Job: close the bottom neck of a 16 L spray tank and carry the outlet. It is unscrewed by hand, with wet gloves, to clean the filter. 300 a year.

Datum is the neck's lip, which faces down. The neck carries a coarse male thread: 96 mm over the crest, 92 at the root, 6 mm pitch, two turns, 30-degree flanks, 1.2 mm wide at the crest. It ends about 5 mm from the lip. The tank's bowl leaves room for a skirt that reaches up to 22 mm above the lip.

A flat rubber gasket, 95 × 85 × 2 mm, seals on the lip, squeezed by 0.3 mm, and must stay in the cap when it comes off. Inside the gasket lies the rim of a filter basket, 84 mm across and 1.4 thick.

The outlet is a bought elbow with a G1/8 male thread, 6 mm long, in the middle. The liquid, pesticide or fertiliser, presses with 0.04 bar.

Polypropylene stands the chemicals and moulds well. The load is small: 0.04 bar over 95 mm is 28 N, so grip and sealing settle the shape.

I mould the cap with a plain inside and turn the thread afterwards, which spares the tool an unscrewing core at this volume. The bore is 93.4 mm, so the neck's 96 mm crest engages by 1.3 mm on each side. The groove's root is 97.4 mm, and the thread is chamfered at both ends so that no feather edge is left.

Right under the 3 mm top, an undercut of 95.2 mm takes the gasket. It snaps in behind the narrower bore and stays there. The skirt is 21 mm deep, and with the gasket squeezed it reaches 19.3 mm above the lip.

Ten round ribs, 107 mm across, give wet gloves a hold. A 17 mm boss adds 5 mm to the top, so the G1/8 thread has 8 mm of depth for the elbow's 6.

The model, in build123d:

```python
"""Drain cap, drawn top up; on the tank it sits the other way up. z runs from its ceiling, and the neck's lip lies at z = -1.7."""

import math
from build123d import *

CAP_THREAD = 96
CAP_PITCH = 6
CAP_ROOT_D = 97.4
CAP_BORE = 93.4
CREST_W = 1.2
CAP_GROOVE_W = 2
FLANK = 30
FLANK_PLAY = 0.15
NECK_THREAD_Z = -19
CAP_RELIEF_D = 97.8
CAP_RELIEF_FROM = -11
CAP_RELIEF_TO = -4.2
CAP_UNDERCUT_D = 95.2
CAP_UNDERCUT_W = 2.15
CAP_H, CAP_WALL, CAP_RIBS, CAP_RIB_D, CAP_GASKET_T, CAP_SQUEEZE = 24, 3, 10, 107, 2, 0.3
PORT_THREAD = 9.73
PORT_BOSS_D = 17
PORT_BOSS_H = 5
UP = (Align.CENTER, Align.CENTER, Align.MIN)
DOWN = (Align.CENTER, Align.CENTER, Align.MAX)
FLIP = Rot(180, 0, 0)


def tan(a):
    return math.tan(math.radians(a))


def thread_ridge(crest, root, width, z, turns, pitch):
    """A right-hand ridge that starts on +y at that height, swept half a turn at a time; its crest points out or in."""
    foot = width / 2 + abs(crest - root) * tan(FLANK)
    section = Plane.XZ * Polygon((crest, -width / 2), (crest, width / 2), (root, foot), (root, -foot), align=None, mode=Mode.PRIVATE).face()
    half = Solid.sweep(section, Edge.make_helix(pitch, pitch / 2, crest), is_frenet=True)
    return [Pos(0, 0, z + k * pitch / 2) * Rot(0, 0, 90 + 180 * k) * half for k in range(int(2 * turns))]


CAP_SKIRT = CAP_H - CAP_WALL
CAP_SEAT = CAP_GASKET_T - CAP_SQUEEZE  # from the neck's lip to the cap's ceiling
CAP_THREAD_PLAY = CAP_GROOVE_W - CREST_W + (CAP_ROOT_D - CAP_THREAD) * tan(FLANK)
CAP_THREAD_Z = NECK_THREAD_Z - CAP_SEAT + CAP_THREAD_PLAY / 2 - FLANK_PLAY - CAP_PITCH  # where the groove begins, outside the cap's mouth
CAP_CHAMFER = (CAP_RELIEF_D - CAP_BORE) / 2 * tan(FLANK)


def cap_outside():
    """A cap as a solid; z from its ceiling."""
    with BuildPart() as cap:
        with BuildSketch(Plane.XY.offset(-CAP_SKIRT)):
            Circle(CAP_THREAD / 2 + CAP_WALL + 0.3)
            with PolarLocations(CAP_RIB_D / 2 - 2.5, CAP_RIBS):
                Circle(2.5)
        with BuildSketch(Plane.XY.offset(CAP_WALL - 2)):
            Circle(CAP_THREAD / 2 + CAP_WALL)
            with PolarLocations(CAP_RIB_D / 2 - 3, CAP_RIBS):
                Circle(2.3)
        loft(ruled=True)
        with Locations((0, 0, CAP_WALL - 2)):
            Cone(CAP_THREAD / 2 + CAP_WALL - 0.2, CAP_THREAD / 2 + CAP_WALL - 2, 2, align=UP)
    return cap.part


def cap_inside():
    """Bore, thread, its relief, and the undercut for the gasket. The thread is chamfered to its root at both ends, so that it leaves no feather edge."""
    groove = thread_ridge(CAP_ROOT_D / 2, CAP_BORE / 2 - 0.5, CAP_GROOVE_W, CAP_THREAD_Z, 3, CAP_PITCH)
    with BuildPart() as room:
        Cylinder(CAP_BORE / 2, CAP_H, align=DOWN)
        Cylinder(CAP_UNDERCUT_D / 2, CAP_UNDERCUT_W, align=DOWN)
        with Locations((0, 0, CAP_RELIEF_TO)):
            Cylinder(CAP_RELIEF_D / 2, CAP_RELIEF_TO - CAP_RELIEF_FROM, align=DOWN)
        with Locations(Pos(0, 0, -CAP_SKIRT), Pos(0, 0, CAP_RELIEF_FROM) * FLIP):
            Cone(CAP_RELIEF_D / 2, CAP_BORE / 2, CAP_CHAMFER, align=UP)
        add(groove)
    return room.part


def port_boss():
    with BuildPart() as boss:
        with Locations((0, 0, CAP_WALL)):
            Cone(PORT_BOSS_D / 2, PORT_BOSS_D / 2 - 0.2, PORT_BOSS_H, align=UP)
    return boss.part


room = cap_inside()
with BuildPart() as cap:
    add(cap_outside())
    add(port_boss())
    add(room, mode=Mode.SUBTRACT)
    Cylinder(PORT_THREAD / 2, CAP_H, align=UP, mode=Mode.SUBTRACT)  # G1/8

result = cap.part
```
